The right wall of a wafer dryer's shroud joins its other boards, which are polypropylene, and 300 are needed a year. Taking y rearward and z up from the point where the front plane, leaning back 10 degrees, meets the level lower edge, the back panel rises from y = 570 mm, leaning forward 8.6 degrees, and the top's underside lies square to the front, 482.65 mm up it; inside, a 6.35 mm shelf has its underside 369 mm up the front, a 12.7 mm drawer guide runs parallel to it from 29.5 to 419.5 mm behind the front, centred 414.3 mm up, and a level 12.7 mm ledge runs from y = 70 to 540 at z = 32.9 mm. At z = 19 mm the base's rail has M5 threads at y = 263 and 503, and a gas outlet with a 13 mm spacer comes through at y = 32; the controller above the shelf needs air, and two people lift the machine, so weight counts.

One flat board can locate five others here, so I rout it from 6.35 mm polypropylene sheet, inside up, with all grooves and holes in one set-up. It covers 0.219 m² and weighs 0.219 x 5.7 = 1.25 kg; 1.5 mm steel would weigh about 2.6 kg.

Grooves 2 mm deep hold shelf, guide, ledge and back at their angles while they are welded. They are 0.2 mm wider than the boards and leave 4.35 mm of wall. The upper edge stands 2 mm into the top in the same way.

Two slots of 153 x 6.5 mm let air to the controller. They lie above the shelf, in its dry space, and the lower one starts 6 mm above the drawer guide's groove.

Two 5.5 mm holes pass the screws into the rail. The outlet's hole is 13.5 mm, so its 13 mm spacer can be drawn out from outside. The lower front corner is cut back to y = 6 mm.

The model, in OpenSCAD:

```openscad
// Right side, lying flat: x and y here are the brief's y and z, and the grooved inside faces down at z = 0, so turn it over for routing.

$fn = 96;

TILT = 10;
SIN = sin(TILT);
COS = cos(TILT);
CLEAR_5 = 5.5;
SKIN = 6.35;
BOARD = 9.53;
// rebates locate the panels for welding
REBATE = 2;
REBATE_PLAY = 0.1;
REBATE_R = 3;
SKIRT_Z = 133;
SKIRT_D = 570;
FRONT_H = 489;
TOP_D = 432;
TOE_D = 6;
TOE_H = 22;
RECESS = 11;
ROOF_H = FRONT_H - SKIN;
BACK_SLOPE = (SKIRT_D * COS - TOP_D) / (ROOF_H - SKIRT_D * SIN);
BACK_RUN = norm([1, BACK_SLOPE]);
VENT_FROM = 39;
VENT_TO = 192;
VENT_W = 6.5;
VENT_HS = [430, 455.5];
SHELF_H = 369;
SHELF_D = TOP_D + (ROOF_H - SHELF_H) * BACK_SLOPE - (SKIN - REBATE) * BACK_RUN;
DRAWER_DEPTH = 9;
DRAWER_PLAY = 0.6;
RUNNER_H = 32;
RUNNER_L = 390;
GUIDE_H = 12.7;
GUIDE_AT = RUNNER_H + DRAWER_PLAY + GUIDE_H / 2;
DECK_Z = SKIRT_Z + BOARD;
RAIL = 19.05;
RAIL_SCREW_H = 11.5;
RAIL_FOOT = DECK_Z - REBATE;
// the shroud's ledges ride on the rails
LEDGE_FRONT = 70;
LEDGE_BACK = 540;
LEDGE_Z = RAIL_FOOT + RAIL + GUIDE_H / 2;
SHROUD_SCREW_YS = [263, 503];
RAIL_Z = RAIL_FOOT + RAIL_SCREW_H;
OUTLET_Y = 32;
OUTLET_HOLE = 13.5;
eps = 0.01;

// y and z, from the shroud's lower front corner, of a point given along its leaning front.
function lean(depth, height) =
    [depth * COS + height * SIN, height * COS - depth * SIN];

module bore(d, z0, z1, at = [[0, 0]]) {
    for (p = at)
        translate([p[0], p[1], z0 - eps])
            cylinder(d = d, h = z1 - z0 + 2 * eps);
}

// The outline of a rebate, by the middle line and the thickness of the panel that stands in it.
module rebate(start, end, wall) {
    run = end - start;
    flat = wall + 2 * REBATE_PLAY - 2 * REBATE_R;
    translate(start)
        rotate(atan2(run[1], run[0]))
            offset(r = REBATE_R)
                translate([0, -flat / 2])
                    square([norm(run), flat]);
}

// Rebates from z upward.
module rebates(lines, z) {
    for (line = lines)
        translate([0, 0, z - eps])
            linear_extrude(REBATE + eps)
                rebate(line[0], line[1], line[2]);
}

module vent(h) {
    hull()
        for (d = [VENT_FROM + VENT_W / 2, VENT_TO - VENT_W / 2])
            translate(lean(d, h))
                circle(d = VENT_W);
}

function runner_end(run) =
    lean(RECESS + DRAWER_DEPTH + BOARD + run, SHELF_H + SKIN + GUIDE_AT);

function back_end(h) =
    lean(TOP_D - SKIN * BACK_RUN / 2 + (ROOF_H - h) * BACK_SLOPE, h);

SIDE_REBATES = [
    [lean(0, SHELF_H + SKIN / 2), lean(SHELF_D - SKIN * BACK_SLOPE, SHELF_H + SKIN / 2), SKIN],
    [runner_end(0), runner_end(RUNNER_L), GUIDE_H],
    [[LEDGE_FRONT, LEDGE_Z - SKIRT_Z], [LEDGE_BACK, LEDGE_Z - SKIRT_Z], GUIDE_H],
    [back_end(SKIRT_D * SIN - SKIN), back_end(FRONT_H), SKIN]
];

module shroud_side(rebate_z) {
    high = ROOF_H + REBATE;
    difference() {
        linear_extrude(SKIN)
            difference() {
                polygon([
                    [TOE_D, 0],
                    [SKIRT_D, 0],
                    lean(TOP_D - REBATE * BACK_SLOPE, high),
                    lean(0, high),
                    lean(0, TOE_H)
                ]);
                for (h = VENT_HS)
                    vent(h);
            }
        rebates(SIDE_REBATES, rebate_z);
        bore(CLEAR_5, 0, SKIN, [for (y = SHROUD_SCREW_YS) [y, RAIL_Z - SKIRT_Z]]);
    }
}

difference() {
    shroud_side(0);
    bore(OUTLET_HOLE, 0, SKIN, [[OUTLET_Y, RAIL_Z - SKIRT_Z]]);
}
```
